A distance sensor of 4 g has to look forward over the top edge of a cross tie behind a toilet seat, to detect a sitter's back, and this part holds it there; two are needed a year, in damp air. Measured from the tie's top edge and the sensor's middle line, the tie has M4 threads 12 mm down and 15 mm to each side in its flat rear face. The sensor's middle belongs 7 mm above the edge; its ears lie in the plane of that rear face, facing forward, with holes for M3 screws 18.5 mm to each side.

The sensor's ears and the tie's rear face share one plane, so a flat plate behind both is enough and no bend is needed.

It is 48 mm wide and 35 mm high, and stands 13 mm above the tie. The M3 threads lie 37 mm apart, with 4 mm of metal beside each. They are tapped straight into the plate. At 3 mm thick they get six turns, plenty for a sensor of 4 g, and no nuts have to be held behind the tie. Two 4.5 mm holes below pass the M4 screws into the tie.

The plate is laser-cut from 5052, which needs no coating in damp air. The corners have a 3 mm radius, and tumbling breaks the edges, since leads pass nearby.

The part in build123d (millimetres):

```python
"""Sensor plate. The sensor's middle line is x = -90, the tie's top edge is y = 682, with y upward, and the face z = 3 lies against the tie."""

import math
from build123d import *

PLATE_T = 3
EYE_X = -90
EYE_Z = 689
EYE_HOLES = 37
EYE_PLATE_W, EYE_PLATE_Z, EYE_PLATE_SCREWS = 48, (660, 695), [(EYE_X + x, 670) for x in (-15, 15)]
X, Y, Z = Vector(1, 0, 0), Vector(0, 1, 0), Vector(0, 0, 1)
CUT = Mode.SUBTRACT
LOW = (Align.CENTER, Align.CENTER, Align.MIN)
CLEAR = {3: 3.4, 4: 4.5, 5: 5.5, 6: 6.6}


def on(point, way=Z, across=None):
    """A place at point, with its z along way and its x along across."""
    return Location(Plane(origin=Vector(point), z_dir=way, x_dir=across or (Y if abs(way.X) > 0.9 else X)))


def both(half):
    return -half, half


def rectangle(us, vs, r=0):
    return [(us[0], vs[0], r), (us[1], vs[0], r), (us[1], vs[1], r), (us[0], vs[1], r)]


def outline(corners):
    """A face through corners (u, v) or (u, v, radius)."""
    points, ends = [Vector(c[0], c[1]) for c in corners], []
    for k, (point, corner) in enumerate(zip(points, corners)):
        a, b = (points[k - 1] - point).normalized(), (points[(k + 1) % len(points)] - point).normalized()
        r, half = corner[2] if len(corner) > 2 else 0, math.radians(a.get_angle(b)) / 2
        ends.append((point + a * r / math.tan(half), point + (a + b).normalized() * (r / math.sin(half) - r), point + b * r / math.tan(half)) if r else (point,))
    edges = []
    for here, following in zip(ends, ends[1:] + ends[:1]):
        if len(here) == 3:
            edges.append(Edge.make_three_point_arc(*here))
        if (following[0] - here[-1]).length > 1e-6:
            edges.append(Edge.make_line(here[-1], following[0]))
    return Face(Wire(edges))


def prism(way, corners, span, mode=Mode.ADD):
    """Extrudes an outline along X (corners are y, z), Y (x, z) or Z (x, y)."""
    plane = Plane.YZ if way == X else Plane.XZ if way == Y else Plane.XY
    extrude(Pos(way * min(span)) * (plane * outline(corners)), amount=max(span) - min(span), dir=way, mode=mode)


def bosses(d, points, way, length, mode=Mode.ADD):
    with Locations(*[on(p, way) for p in points]):
        Cylinder(d / 2, length, align=LOW, mode=mode)


def holes(d, points, way, depth):
    bosses(d, points, way, depth, CUT)


def flat_piece(corners, t, *drilled):
    """A plate on z = 0, with holes (diameter, places)."""
    with BuildPart() as plate:
        prism(Z, corners, (0, t))
        for d, places in drilled:
            holes(d, places, Z, t)
    return plate.part


EYE_SCREWS = [(EYE_X + x, EYE_Z) for x in both(EYE_HOLES / 2)]

result = flat_piece(rectangle([EYE_X + x for x in both(EYE_PLATE_W / 2)], EYE_PLATE_Z, 3), PLATE_T, (3, EYE_SCREWS), (CLEAR[4], EYE_PLATE_SCREWS))
```
